Where a toy handset's flexible aerial leaves its case, a bush must guide it and keep a child's 20 N tug from the soldered joint inside; 200,000 are needed a year. The case closes in two halves round a 7.1 mm hole, and along the hole's axis, from the case's outer face, the wall is 1.5 mm thick at the hole, with an inner face that curves away to 2.1 mm deep at 4.4 mm from the axis. The aerial is 2.6 mm in diameter and carries a crimped sleeve, 4 mm in diameter and 4 mm long, which comes in from the inside and can sit anywhere along it.

The case closes round the hole, so the bush can be one piece with a groove: a 7 mm neck between two flanges. The neck is 2.3 mm long, because the inner flange, 8.8 mm across, must clear the curved wall at 2.1 mm. No screw or glue is needed.

The tug is taken by a step in the bore. From inside, the bore starts at 4.6 mm and tapers to about 4.3 mm, which lets the sleeve in. It then drops to 2.7 mm, which only the aerial passes. The sleeve bears on a ring of 6.8 mm², so 20 N gives about 3 MPa, and 1.8 mm of plastic stands behind it.

It is moulded in ABS and parted through its axis, so the groove needs no slides. A single stepped pin forms the whole bore from the inner end. The outer part, 9.4 mm across, has a rounded edge for small hands.

The part in FreeCAD (millimetres):

```python
"""Aerial bush. Its axis is X; the shells close on its neck."""

import math
import FreeCAD as App
import Part
from FreeCAD import Vector

DRAFT = 1
AERIAL_D = 2.6

ALONG = Vector(1, 0, 0)

flange = Part.makeCylinder(4.4, -2.2 + 3.7, Vector(-3.7, 0, 0), ALONG)
neck = Part.makeCylinder(3.5, 0.1 + 2.2, Vector(-2.2, 0, 0), ALONG)
head = Part.makeCylinder(4.7, 7.2 - 0.1, Vector(0.1, 0, 0), ALONG)
head = head.makeFillet(0.8, [e for e in head.Edges if e.CenterOfMass.x > 7.1])
bush = flange.multiFuse([neck, head]).removeSplitter()

depth = 5.4 + 3.7
bore = Part.makeCone(4.6 / 2, 4.6 / 2 - depth * math.tan(math.radians(DRAFT)), depth, Vector(-3.7, 0, 0), ALONG)
aerial_hole = Part.makeCylinder((AERIAL_D + 0.1) / 2, 7.2 - 5, Vector(5, 0, 0), ALONG)
bush = bush.cut(bore).cut(aerial_hole)

result = bush
Part.show(result)
```
